A long press screw hangs from its upper bearings, and its lower tip must not whip about inside the hollow ram.
- Screw: 39 mm in diameter, ending in a flat shoulder. Below it is a 16 mm journal, with a retaining clip 20.2 mm under the shoulder.
- Ram: smooth 45 mm steel bore, closed at the bottom. It slides over the tip at up to 220 mm/s and does not turn.
- The screw turns at up to 2,640 rpm.
- Air trapped below the tip has to pass freely in both directions, also when the part is pushed up against the shoulder.
- Greasy inside, 0 to 50 °C ambient.
- No pressing force reaches this place.
- One per press, 300 presses a year.

A plastic disc can rub on steel without scoring the ram's bore, and acetal runs well with little grease. It is turned from rod.

The disc is 44.5 mm across, so it has 0.25 mm of room on each side. Warming by 30 °C takes about 0.15 mm of the diameter, and it stays free. Its own bore is 16.1 mm, loose on the journal, so the disc may stand still with the ram while the screw turns inside it. Rubbing speed is then 2.2 m/s at the journal instead of 6.2 m/s at the rim. It is 20 mm long, which leaves 0.2 mm of float above the clip.

Three 5 mm holes on a 31 mm circle let the air through, at about 6 m/s at full speed. The screw's 39 mm shoulder would cover them, so a hub 24 mm across and 2 mm high holds the disc's face away from it.

The part in OpenSCAD (millimetres):

```openscad
// Tip support.

$fn = 96;
eps = 0.01;

ram_bore = 45;
tip_d = 16;
support_l = 20;
support_play = 0.5;

support_hub_d = 24;  // the screw's shoulder bears on this hub, and leaves the air holes open
support_hub_h = 2;
support_face = support_l - support_hub_h;
support_profile = [
    [tip_d / 2 + 0.05, 0, 0.5],
    [(ram_bore - support_play) / 2, 0, 1.5],
    [(ram_bore - support_play) / 2, support_face, 1.5],
    [support_hub_d / 2, support_face],
    [support_hub_d / 2, support_l],
    [tip_d / 2 + 0.05, support_l, 0.5]
];
support_vents = 3;
vent_circle_d = 31;
vent_d = 5;

// An outline of [r, z]; a third number chamfers that corner.
function broken(points) = let (n = len(points)) [
    for (k = [0 : n - 1])
        let (p = points[k], corner = [p[0], p[1]])
        each len(p) == 2
            ? [corner]
            : [for (j = [k + n - 1, k + 1])
                let (q = points[j % n], side = [q[0], q[1]] - corner)
                corner + side * p[2] / norm(side)]
];

// Evenly spaced holes on a bolt circle, from z = 0 up to the face.
module holes(face, diameter, count, d) {
    for (k = [0 : count - 1])
        rotate([0, 0, 360 * k / count])
            translate([diameter / 2, 0, -eps])
                cylinder(d = d, h = face + 2 * eps);
}

difference() {
    rotate_extrude()
        polygon(broken(support_profile));
    holes(support_face, vent_circle_d, support_vents, vent_d);
}
```
